A loaded pallet of 430 kg rolls out onto a table at 235 mm/s and must be caught at the far end by two rubber buffers, one beside each track. This part holds one buffer. The track is a steel tube 38.1 mm wide and 50.8 mm high whose end is free to build on; its top is the running face. With the datum at the middle of that top edge, the buffer's M8 stud must sit 100 mm toward the table's centre and 38 mm up, where it meets the pallet's cross tube. The buffer is 30 mm across and gives about 6 mm. Sheets pass 78 mm above the running face. Twenty are needed a year, for indoor use.

The buffer stands well to one side of the only support, so this is a cantilever. I cut it by laser from 12.7 mm S235 plate and weld it over the end of the track tube.

Half the pallet's energy is 6 J (½ x 430 x 0.235² ÷ 2). Over a 6 mm squeeze the force peaks at 2 kN. From the stud to the tube's nearest corner is 89 mm, which makes 179 N m. Square to that lever the plate is about 98 mm wide at the corner, with a modulus of 98 x 12.7²/6 = 2630 mm³, so it sees 68 MPa.

Toward the buffer the lower edge slopes up and leaves a tip 34 mm high, since the moment falls away. The top edge lies 54 mm above the running face, 24 mm below the passing sheet.

The stud screws into a thread in the plate, so a worn buffer is changed without a loose nut. Corners are rounded to 4 mm.

The model, in build123d:

```python
"""Table stop, drawn lying flat: from the middle of the track's top edge, x points toward the table's centre and y up."""

from build123d import *

INCH = 25.4
WHEEL_D = 56
BUFFER_STUD = 8
HEADROOM = 10  # the cross tube that meets the buffer has its middle this much above the axles of the pallet's wheels
TABLE_STOP_REACH, TABLE_STOP_T, TABLE_BUFFER_Z = 100, INCH / 2, WHEEL_D / 2 + HEADROOM
X, Y, Z = Vector(1, 0, 0), Vector(0, 1, 0), Vector(0, 0, 1)
CUT = Mode.SUBTRACT


def size(span):
    return abs(span[1] - span[0])


def spread(span, by=0):
    """A span (from, to) or a centred length, as a span that is longer at each end."""
    low, high = sorted(span) if isinstance(span, tuple) else (-span / 2, span / 2)
    return low - by, high + by


def put(point, up=Z, along=None):
    """The place whose z points up and whose x points along."""
    return Plane(point, x_dir=along if along is not None else Y if abs(up.X) > 0.9 else X, z_dir=up).location


def prism(corners, span, plane=Plane.XY, mode=Mode.ADD, r=0):
    span = spread(span)
    with BuildSketch(plane.offset(span[0])) as outline:
        Polygon(*corners, align=None)
        if r:
            fillet(outline.vertices(), r)
    extrude(outline.sketch, size(span), dir=plane.z_dir, mode=mode)


def rods(d, points, way, length, mode=Mode.ADD):
    with Locations(*[put(point, way) for point in points]):
        Cylinder(d / 2, length, align=(Align.CENTER, Align.CENTER, Align.MIN), mode=mode)


def holes(d, points, way, depth):
    rods(d, points, way, depth, CUT)


def pierce(d, points, t):
    """Holes through a plate that lies on z = 0."""
    holes(d, [(x, y, t) for x, y in points], -Z, t)


low, high = TABLE_BUFFER_Z - 18, TABLE_BUFFER_Z + 16
with BuildPart() as p:
    prism([(-19, -46), (19, -46), (TABLE_STOP_REACH + 15, low), (TABLE_STOP_REACH + 15, high), (-19, high)], (0, TABLE_STOP_T), r=4)
    pierce(BUFFER_STUD, [(TABLE_STOP_REACH, TABLE_BUFFER_Z)], TABLE_STOP_T)

result = p.part
```
